Each hand of our toy robot must hold a card prop of 10 g. The prop has a folded foot that springs open; pressed together it is 8 × 13 mm, the 13 mm upright, and it goes in 2.5 mm. Please design the piece that closes the hollow hand and takes this foot.

Datum: the hand's flat inner face, and the point midway between two posts inside it. The posts stand 4.5 mm above and below that point. They end 1.2 mm behind the face, and each has a hole 2.2 mm across that goes 4.1 mm behind the face. Round them the hollow admits a plug of 12 × 17 mm with corners of 3.5 mm. Its mouth is larger than that: it reaches 8.1 mm in front of the point, 9.3 mm above and 9.6 mm below it, and behind it runs on along the forearm, which is open on this side.

The hand is ABS. Children press on this piece with their fingers and will try to pull it out. One on each side of the robot makes 200,000 a year, and I want a single mould for left and right.

The two posts lie symmetrically about the middle, so a palm that is symmetrical too fits either hand, and one mould does. ABS glues well to the ABS arm.

From the outside inward:
- A frame, 12.6 × 18.4 mm, stands 3 mm proud, with its outer edge rounded 0.8 mm for small fingers. As drawn it does not close the hand: up to 1.8 mm stays open in front of it, 0.4 mm below and 0.1 mm above, and so does the forearm behind it. The frame must grow to reach 9 mm in front of the point and 10 mm above and below it, with front corners of 5 mm that stay within the hand's outline. Its back edge stays where it is, clear of the body when the arm swings. Such a palm is still alike above and below, so one mould does: for the other hand it is turned upside down.
- The pocket in it is 8.8 × 14.6 mm and 2.7 mm deep. The pressed foot enters with 0.4 mm to spare on each long side and opens against the walls. Whether that friction holds the prop needs a trial.
- A plug behind the frame, 11.2 × 16 mm and 1.2 mm deep, enters the hollow and rests on the posts. With it the pocket's floor is 1.5 mm thick.
- Two pegs, 2.08 mm across and 2.8 mm long, go into the posts' holes. They set the position and add area for the glue; their ends are chamfered to find the holes.

CAD program (build123d, mm):

```python
"""Palm. The pocket in the hand that takes a card prop; the same piece on both sides."""

from build123d import *

DRAFT = 1
ARM_FACE = 36.5
PALM, PALM_SIZE, PALM_FACE = (-34.4, 58.1), (12.6, 18.4), 33.5
PALM_PEGS = [(-34.4, 53.6), (-34.4, 62.6)]
MID = Align.CENTER
MAX = Align.MAX

with BuildPart() as palm:
    with BuildSketch():
        RectangleRounded(*PALM_SIZE, 2.6)
    extrude(amount=ARM_FACE - PALM_FACE, taper=DRAFT)
    fillet(palm.edges().group_by(Axis.Z)[-1], 0.8)
    with BuildSketch():
        RectangleRounded(PALM_SIZE[0] - 1.4, PALM_SIZE[1] - 2.4, 3.6)
    extrude(amount=-1.2)
    with BuildSketch(Plane.XY.offset(0.3)):
        RectangleRounded(PALM_SIZE[0] - 3.8, PALM_SIZE[1] - 3.8, 1.2)
    extrude(amount=4, taper=-DRAFT, mode=Mode.SUBTRACT)
    with Locations(*[(0, z - PALM[1], -1.2) for _, z in PALM_PEGS]):
        Cylinder(1.04, 2.8, align=(MID, MID, MAX))
    chamfer(palm.edges().group_by(Axis.Z)[0], 0.3)

result = palm.part
```
